A welding cart carries its wire feeder on top of the frame, and this part is the seat between the two; 300 are needed a year. Taking the middle of the frame's top as datum, two steel bearers 40 mm wide and 260 mm long run fore and aft at 60 mm to each side, and the feeder's four feet, 22 mm across with M6 threads open from below, stand 165 mm behind and 166 mm ahead of the datum, 85 mm to each side. The feeder weighs 28 kg with a full spool, which puts 16 kg of it right over the rear feet, and someone may push it with 250 N sideways, 0.13 m above the seat, in a dusty indoor workshop.

The feet stand about 36 mm beyond the bearers' ends, so the seat has to work as a small cantilever at each corner. The push gives 250 N x 0.13 m / 0.17 m / 2 = 96 N on a foot, and the weight adds at most 28 kg x 9.81 m/s² / 2 = 137 N, as if the two rear feet bore it all.

I use flat S235 plate, 4 mm thick, laser cut, welded to the bearers and powder coated. The bearer behind a foot holds a strip 40 mm wide, which has 40 x 4² / 6 = 107 mm³, so 233 N x 36 mm gives 79 MPa, a third of the steel's yield strength. No folded edge is needed.

The plate is 410 x 260 mm, which carries every foot on its full face. Its corners have an 8 mm radius, kinder to hands at this height. Four 6.6 mm holes take M6 screws from below. They lie beyond the bearers' ends, so a key reaches them.

The part in FreeCAD (millimetres):

```python
"""Shelf. X points ahead; the origin is the middle of the underside, 9 mm ahead of the middle of the frame's top.
SHELF_X and FEET_X count from a point 111 mm ahead of the middle of the frame's top."""

import FreeCAD as App
import Part
from FreeCAD import Vector

CLEAR = {2.5: 2.9, 3: 3.4, 4: 4.5, 5: 5.5, 6: 6.6, 8: 9}
SHELF = (410, 260, 4)
SHELF_R = 8
SHELF_X = -102
FEET_X = (-276, 55)
FEET_Y = 85

FEEDER_FEET = [(x, side * FEET_Y) for x in FEET_X for side in (-1, 1)]
SHELF_HOLES = [(x - SHELF_X, y) for x, y in FEEDER_FEET]

length, width, thickness = SHELF

plate = Part.makeBox(length, width, thickness, Vector(-length / 2, -width / 2, 0))
corners = [e for e in plate.Edges if abs(e.Length - thickness) < 1e-6]
plate = plate.makeFillet(SHELF_R, corners)

holes = [Part.makeCylinder(CLEAR[6] / 2, thickness + 2, Vector(x, y, -1)) for x, y in SHELF_HOLES]
plate = plate.cut(holes)

result = plate
Part.show(result)
```
